- Holds the mast of a drone's satellite receiver and compass upright on the frame.
- Stands on a laminate plate 1.6 mm thick. Two M2.5 x 6 screws come up through it, 9.5 mm to either side of the mast's axis. Slots in the plate begin 15.6 mm from the axis on both sides, and another, 2.8 mm wide, runs midway between the screws.
- The mast is a 4 mm rod whose lower end sits 16 mm above the plate. For 9 mm from that end it has a flat, 1.6 mm from its axis, facing one of the two screws. The flat sets the compass's heading, so the rod must not turn.
- In a roll-over the rod bends at 2.9 N m; the foot must outlast it.
- Pupils fit and remove the rod with a hex key.
- The foot itself must not be magnetic. 2,000 a year.

The foot is round apart from its screw holes, so I turn it from 6061-T6, which is not magnetic.

The flange is 28 mm across, as wide as the slots allow with 1.6 mm to spare. A wide flange spares the screws: at 2.9 N m the worse loaded one pulls about 120 N. It is 4.5 mm thick, so the 4.4 mm of screw that passes the plate is all in thread.

A 10 mm boss rises to 28 mm. Its bore is 4.1 mm wide and 12 mm deep, which puts the rod's end at the required height and hides the whole flat, so the rod bends at its full section. An M3 set screw at 22 mm presses on the flat and stops the rod turning. Even at the set screw's hole the boss has about ten times the rod's section modulus, so the rod gives first.

The model, in CadQuery:

```python
"""Mast foot."""

from math import radians, tan
import cadquery as cq

SIDES = (1, -1)
M25 = 2.5
M3 = 3
MAST_BORE = 4.1
FOOT_D, FOOT_T, FOOT_BOSS_D, FOOT_H, FOOT_BORE_L, FOOT_SCREW_X, FOOT_SET_Z = 28, 4.5, 10, 28, 12, 9.5, 22

r, boss, bore = FOOT_D / 2, FOOT_BOSS_D / 2, MAST_BORE / 2

# Half section of (radius, z) points, with the chamfered blind bore for the mast
profile = [
    (0, 0), (r, 0), (r, FOOT_T - 0.5), (r - 0.5, FOOT_T),
    (boss + 1, FOOT_T), (boss, FOOT_T + 1), (boss, FOOT_H - 0.8), (boss - 0.8, FOOT_H),
    (bore + 0.4, FOOT_H), (bore, FOOT_H - 0.4), (bore, FOOT_H - FOOT_BORE_L),
    (0, FOOT_H - FOOT_BORE_L - bore / tan(radians(59))),
]

# Set screw hole, through one side of the boss
set_screw = (
    cq.Workplane("YZ", origin=(0, 0, FOOT_SET_Z))
    .circle(M3 / 2)
    .extrude(FOOT_BOSS_D)
)

result = (
    cq.Workplane("XZ")
    .polyline(profile)
    .close()
    .revolve(360, (0, 0), (0, 1))
    .faces("<Z")
    .workplane(origin=(0, 0, 0))
    .pushPoints([(s * FOOT_SCREW_X, 0) for s in SIDES])
    .hole(M25)
    .cut(set_screw)
)
```
